At its root, a headset's bendable boom is a tinned steel tube, 2.4 mm outside and 1.6 mm inside, bare for 7 mm. This piece is the tube's end fitting and ties it to a split plastic housing, in a space 8 mm long and 5 mm across. Setting the boom brings up to 0.115 N m in any direction, and it must neither turn nor pull out. Two insulated leads of 0.3 mm leave the tube through the fitting and must not rub on its cut end. The fitting also joins the tube to the cable's screen. 50,000 a year.

Glue alone would be a poor grip on a thin round tube, and the screen needs a metal joint, so the fitting is brass C260 and soldered on. Its 2.5 mm bore leaves 0.05 mm all round for solder, over 5.5 mm of tube.

The front 4 mm are a hexagon, 4 mm across flats, behind which the body is round at 3.4 mm. In a matching pocket the flats stop turning and the hexagon's two ends stop sliding.

The tube stands on a 1 mm floor with a 1.2 mm hole. That is smaller than the tube's bore, so the leads are kept clear of the cut edge, and a countersink 1.8 mm wide eases their way out. The bore is little more than twice as deep as it is wide and there is no undercut, so the piece can be cold headed, pierced and tumbled, with hardly any scrap.

The part in CadQuery (millimetres):

```python
"""Boom ferrule. Its hexagon locks the boom in the shells against turning and pulling; its floor keeps the leads off the gooseneck's cut end."""

import math

import cadquery as cq

GOOSENECK_D = 2.4
FERRULE_D, FERRULE_AF, FERRULE_L, HEXAGON_L = 3.4, 4, 6.5, 4
FERRULE_BORE, FERRULE_FLOOR, FERRULE_HOLE, FERRULE_MOUTH = GOOSENECK_D + 0.1, 1, 1.2, 1.8

ferrule_outside = (
    cq.Workplane("XY")
    .circle(FERRULE_D / 2)
    .extrude(FERRULE_L)
    .union(
        cq.Workplane("XY")
        .workplane(offset=FERRULE_L - HEXAGON_L)
        .polygon(6, FERRULE_AF / math.cos(math.pi / 6))
        .extrude(HEXAGON_L)
    )
)

ferrule = (
    ferrule_outside
    .faces(">Z")
    .workplane(origin=(0, 0, 0))
    .hole(FERRULE_BORE, FERRULE_L - FERRULE_FLOOR)
    .faces("<Z")
    .workplane(origin=(0, 0, 0))
    .cskHole(FERRULE_HOLE, FERRULE_MOUTH, 90)
)

result = ferrule
```
